- Feeds vacuum from a fixed hose into the lower end of a spinning hollow motor shaft.
- Datum: the motor's lower end face and the shaft's axis. Depths run down, angles counter-clockwise from above.
- Motor end: 57.15 mm outside, with M3 threads at 24 mm radius, 90° and 270°.
- Encoder under it: 30 mm across, 10 mm deep, with ears reaching 22 mm radius at 45° and 225°. Its plug leaves at 180°.
- An M3 earth screw with a 7 mm washer, at 22.5 mm radius and 150°, goes in after this part.
- Shaft tail: 6.3 mm, depths 10 to 25 mm, up to 12,000 rpm.
- Sealing bush: 9.5 mm outside, depths 11 to 24 mm. It must float 0.1 mm each way in two O-rings of 9.19 x 2.62 mm.
- G1/8 connections: hose at 0°, sensor at 240°.
- Suction is 0.7 bar or better. The surroundings are dry nitrogen.
- 400 a year.

The bush can follow the shaft by only 0.1 mm, so the coupling has to sit true to the motor. A 57.19 mm register fits over the 57.15 mm motor end and is turned in the same chucking as the bush's bore. Its play shifts the axis by 0.02 mm at most across the gap between the legs, and by 0.03 mm along it, where the register is cut away.

Aluminium 6061 holds that bore and takes the G1/8 threads, and its surroundings are dry. Two 11 mm legs, 40 mm apart, straddle the encoder and leave 1 mm under it. The open gap lets its plug out. An 8 mm hole in the 4 mm flange passes the earth screw, its washer and the driver.

The bush's bore is 9.7 mm and ends on a step at its lower end. Two 14.1 mm grooves squeeze the O-rings by only 12%, from 2.62 to 2.3 mm, so the bush can still move. Below the step, a 7 mm chamber joins the shaft's end to both ports. Each port has its own milled flat, 15 mm from the axis.

The model, in FreeCAD:

```python
"""Vacuum coupling. Its two legs straddle the encoder, and their register centres it on the end bell.

Here z points up from the flange's upper face, which lies 11 mm below the motor's lower end face.
"""

import FreeCAD as App
import Part
from FreeCAD import Vector

EDGE = 0.5
MOTOR_D = 57.15
TIE_R = 22.5
SPIGOT_PLAY = 0.04
LEG_L, LEG_GAP, LEG_SCREW_R, REGISTER_H = 11, 40, 24, 3
COUPLING_D, COUPLING_H, COUPLING_AF, COUPLING_FLANGE_D, COUPLING_FLANGE_T, COUPLING_PORT = 34, 28, 30, 63, 4, 19
BUSH_D = 9.5
BUSH_L = 13
BUSH_RINGS = (3.5, 9.3)
BUSH_FLOAT = 0.2
BUSH_RING_H = 2.3  # squeezed only 12%, so that the bush follows the shaft
PLENUM_D, PLENUM_L, CROSS_BORE, COUPLING_FLAT_L = 7, 23, 5, 20
COUPLING_ANGLES, EARTH_ACCESS_D = (0, 240), 8  # ports of hose and sensor; the hole that passes the earth screw, its washer and the driver
RING = {"110": (9.19, 2.62)}
GROOVE = {2.62: (3.5, 2.1)}  # cord: groove's width, and the squeezed height
G18 = 9.73
PITCH = {G18: 0.907}
CLEARANCE = {3: 3.4}
LARGE_FITTING = (G18, 6, 13, 17, 6.35)
COUPLING_SCREW = (3, 25)
X, Z = Vector(1, 0, 0), Vector(0, 0, 1)


def turned(points):
    """A solid of revolution about z, from the corners (r, z) of its section."""
    corners = [Vector(r, 0, z) for r, z in points]
    return Part.Face(Part.makePolygon(corners + corners[:1])).revolve(Vector(0, 0, 0), Z, 360)


def tapped(seat, direction, d, length):
    """Blind threads for screws of that length: the tap goes 1.5 pitches further, its drill 3."""
    drill = round((d - PITCH[d]) * 20) / 20
    return [Part.makeCylinder(d / 2, length + 1.5 * PITCH[d], seat, direction),
            Part.makeCylinder(drill / 2, length + 3 * PITCH[d], seat, direction)]


def flange_hole(d, r, angle):
    """A hole up through the flange and the leg, if there is one above it."""
    hole = Part.makeCylinder(d / 2, COUPLING_FLANGE_T + LEG_L, Vector(r, 0, -COUPLING_FLANGE_T))
    return hole.rotated(Vector(0, 0, 0), Z, angle)


bore_r, register_r, top = (BUSH_D + BUSH_FLOAT) / 2, (MOTOR_D + SPIGOT_PLAY) / 2, LEG_L + REGISTER_H
coupling = turned([(0, -COUPLING_H), (COUPLING_D / 2, -COUPLING_H), (COUPLING_D / 2, -COUPLING_FLANGE_T),
                   (COUPLING_FLANGE_D / 2, -COUPLING_FLANGE_T), (COUPLING_FLANGE_D / 2, top), (register_r + EDGE, top),
                   (register_r, top - EDGE), (register_r, LEG_L), (bore_r, LEG_L), (bore_r, -BUSH_L),
                   (PLENUM_D / 2, -BUSH_L), (PLENUM_D / 2, -PLENUM_L), (0, -PLENUM_L)])
coupling = coupling.cut(Part.makeBox(2 * COUPLING_FLANGE_D, LEG_GAP, top, Vector(-COUPLING_FLANGE_D, -LEG_GAP / 2, 0)))

groove_w = GROOVE[RING["110"][1]][0]
for down in BUSH_RINGS:
    coupling = coupling.cut(Part.makeCylinder(BUSH_D / 2 + BUSH_RING_H, groove_w, Vector(0, 0, -down - groove_w / 2)))

seat = Vector(COUPLING_AF / 2, 0, -COUPLING_PORT)
flat = Part.makeBox(5, COUPLING_D, COUPLING_FLAT_L, seat - Vector(0, COUPLING_D / 2, COUPLING_FLAT_L / 2))
port = [flat] + tapped(seat, -X, *LARGE_FITTING[:2]) + [Part.makeCylinder(CROSS_BORE / 2, COUPLING_AF / 2, seat, -X)]
for angle in COUPLING_ANGLES:
    for tool in port:
        coupling = coupling.cut(tool.rotated(Vector(0, 0, 0), Z, angle))

for angle in (90, 270):
    coupling = coupling.cut(flange_hole(CLEARANCE[COUPLING_SCREW[0]], LEG_SCREW_R, angle))
coupling = coupling.cut(flange_hole(EARTH_ACCESS_D, TIE_R, 150))

result = coupling.removeSplitter()
Part.show(result)
```
